A servo motor's encoder sits in a round barrel, and this part closes the barrel's open end against coolant spray (IP65). Dealers take it off to reach the encoder, with ordinary hand tools. The barrel's end face is the datum: 107 across, with a bore of 100 H8 that is 7 deep and bevelled to 100.8 over its first 1.2 mm, and four M4 threads 27 to the side and 46.8 above or below the axis, in ribs of 5 mm radius. Nothing inside reaches past the end face. Outside, 20 mm are free behind it. The barrel can reach 110 °C. There is no load beyond handling and knocks. Yearly need: 5,000.

A thin, unstressed lid needed by the thousand suits pressure die casting, in A380 with walls of about 3 mm. It stands 11 mm behind the barrel, with a 4 mm rim under the screws and twenty short ribs that stiffen the sloping edge against knocks.

The seal is radial, so it doesn't depend on how evenly the four screws are tightened. A spigot of 99.92, 6.5 long, carries a groove with a floor of 97.6. The gap of 1.2 squeezes an O-ring of 1.5 by 20%. The ring is of FKM, as common NBR is good only to about 100 °C. Spigot, groove and joint face are turned in one set-up.

An O-ring holds a cover fast once its screws are out. Two notches in the joint face, 1.5 deep, let a screwdriver lift it without marking the barrel's sealing bore.

CAD program (FreeCAD, mm):

```python
"""Rear cover. z runs along the axis into the barrel and y points up; the barrel's end face lies at z = -302."""

import math
import FreeCAD as App
import Part
from FreeCAD import Vector

STOCK = 0.5
LEAD_IN = 0.5
CLEAR = {3: 3.4, 4: 4.5, 5: 5.5, 6: 6.6}  # ISO 273 medium
FLANGE = 140
BARREL_D = 107
BARREL_Z = -302
COVER_SCREW_R, COVER_SCREW_ANGLE, EAR_R = 54, 60, 5
SPIGOT_PLAY = 0.04
COVER_REGISTER_D, COVER_REGISTER_L = 100, 7
COVER_GROOVE = (97.6, 2, 2.2)
COVER_Z, COVER_RIM, COVER_FACE_D, COVER_FOOT_D, COVER_WALL = -312, 4, 88, 97, 3
COVER_RIBS, COVER_RIB_W = 24, 2
BUTTON_D, BUTTON_H, DIMPLE_D = 19, 1, 4
PANEL_D, PANEL_DEPTH = 83, 0.4  # the face is sunk inside a narrow rim
PRY_D, PRY_DEPTH, PRY_R = 10, 1.5, 56  # notches in the joint face for a screwdriver, above and below
ORIGIN, AXIS = Vector(0, 0, 0), Vector(0, 0, 1)


def polar(r, angle):
    return r * math.cos(math.radians(angle)), r * math.sin(math.radians(angle))


def slope(angle):
    return math.tan(math.radians(angle))


def mirrored(x, y):
    return [(x, y), (-x, y), (-x, -y), (x, -y)]


def section(corners):
    """Half a section through the axis, from (radius, z) corners; a corner with a third number is rounded by it."""
    points = [Vector(c[0], 0, c[1]) for c in corners]
    rounded = []
    for i, corner in enumerate(corners):
        p = points[i]
        if len(corner) == 2:
            rounded.append([p])
            continue
        radius = corner[2]
        a = (points[i - 1] - p).normalize()
        b = (points[(i + 1) % len(points)] - p).normalize()
        half = a.getAngle(b) / 2
        setback = radius / math.tan(half)
        middle = p + (a + b).normalize() * (radius / math.sin(half) - radius)
        rounded.append([p + a * setback, middle, p + b * setback])
    edges = []
    for previous, current in zip(rounded[-1:] + rounded[:-1], rounded):
        edges.append(Part.LineSegment(previous[-1], current[0]).toShape())
        if len(current) == 3:
            edges.append(Part.Arc(*current).toShape())
    return Part.Face(Part.Wire(edges))


def turned(corners):
    return section(corners).revolve(ORIGIN, AXIS, 360)


COVER_SCREWS = mirrored(*polar(COVER_SCREW_R, COVER_SCREW_ANGLE))
COVER_SPIGOT_L = COVER_REGISTER_L - 0.5


def cover_casting():
    rim, spigot, tip = BARREL_Z - COVER_RIM, COVER_REGISTER_D / 2 + STOCK, BARREL_Z + COVER_SPIGOT_L + STOCK
    face, foot = COVER_FACE_D / 2, COVER_FOOT_D / 2

    side = section([(face - 2, COVER_Z + 0.6), (face + 1, COVER_Z + 0.6), (BARREL_D / 2 - 1.2, rim - 1.5),
                    (BARREL_D / 2 - 1, rim + 1), (face - 2, rim + 1)])
    rib = side.translated(Vector(0, -COVER_RIB_W, 0)).extrude(Vector(0, 2 * COVER_RIB_W, 0))
    front = [Vector(0, y * (COVER_RIB_W / 2 + (z - rim + 2) * slope(5)), z)
             for y, z in ((1, COVER_Z), (1, rim + 1), (-1, rim + 1), (-1, COVER_Z))]
    rib = rib.common(Part.Face(Part.makePolygon(front + front[:1])).extrude(Vector(BARREL_D, 0, 0)))

    # the seams of the cones lie where the ears and the flange overlap
    casting = Part.makeCone(BARREL_D / 2 - 0.15, BARREL_D / 2, COVER_RIM + STOCK, Vector(0, 0, rim))
    casting = casting.rotated(ORIGIN, AXIS, COVER_SCREW_ANGLE)
    ears = []
    for x, y in COVER_SCREWS:
        ear = Part.makeCone(EAR_R - 0.15, EAR_R, COVER_RIM + STOCK, Vector(x, y, rim))
        ears.append(ear.rotated(Vector(x, y, rim), AXIS, math.degrees(math.atan2(-y, -x))))
    casting = casting.multiFuse(ears).removeSplitter()
    casting = casting.makeFillet(1.5, [e for e in casting.Edges if not isinstance(e.Curve, (Part.Circle, Part.Line))])

    body = turned([(0, COVER_Z - BUTTON_H + 0.8), (DIMPLE_D / 2, COVER_Z - BUTTON_H), (BUTTON_D / 2 - 0.3, COVER_Z - BUTTON_H), (BUTTON_D / 2, COVER_Z + PANEL_DEPTH),
                   (PANEL_D / 2 - 0.2, COVER_Z + PANEL_DEPTH), (PANEL_D / 2, COVER_Z), (face, COVER_Z, 1), (foot + 0.7, rim + 1), (foot + 0.7, BARREL_Z), (spigot + 0.2, BARREL_Z), (spigot, tip), (0, tip)])
    casting = casting.fuse(body).removeSplitter()
    angles = [360 * i / COVER_RIBS for i in range(COVER_RIBS)]
    ribs = [rib.rotated(ORIGIN, AXIS, a) for a in angles
            if a % 180 not in (COVER_SCREW_ANGLE, 180 - COVER_SCREW_ANGLE)]
    casting = casting.multiFuse(ribs).removeSplitter()
    return casting.cut(turned([(0, tip), (foot - 2.3, tip), (foot - 2.9, rim + 1, 2), (face - 1.5, COVER_Z + COVER_WALL, 2), (0, COVER_Z + COVER_WALL)]))


def cover_spigot():
    r, tip = (COVER_REGISTER_D - 2 * SPIGOT_PLAY) / 2, BARREL_Z + COVER_SPIGOT_L
    return [(r - LEAD_IN, tip), (r, tip - LEAD_IN), (r, BARREL_Z)]


tip, (floor, width, gap) = BARREL_Z + COVER_SPIGOT_L, COVER_GROOVE
cover = cover_casting()
cover = cover.cut(turned([(0, tip), *cover_spigot(), (FLANGE, BARREL_Z), (FLANGE, tip + 5), (0, tip + 5)]))
cover = cover.cut(turned([(floor / 2, BARREL_Z + gap), (FLANGE, BARREL_Z + gap), (FLANGE, BARREL_Z + gap + width), (floor / 2, BARREL_Z + gap + width)]))
for x, y in COVER_SCREWS:
    cover = cover.cut(Part.makeCylinder(CLEAR[4] / 2, COVER_RIM + 1, Vector(x, y, BARREL_Z - COVER_RIM - 1)))
for y in (PRY_R, -PRY_R):
    cover = cover.cut(Part.makeCylinder(PRY_D / 2, PRY_DEPTH, Vector(0, y, BARREL_Z - PRY_DEPTH)))

result = cover
Part.show(result)
```
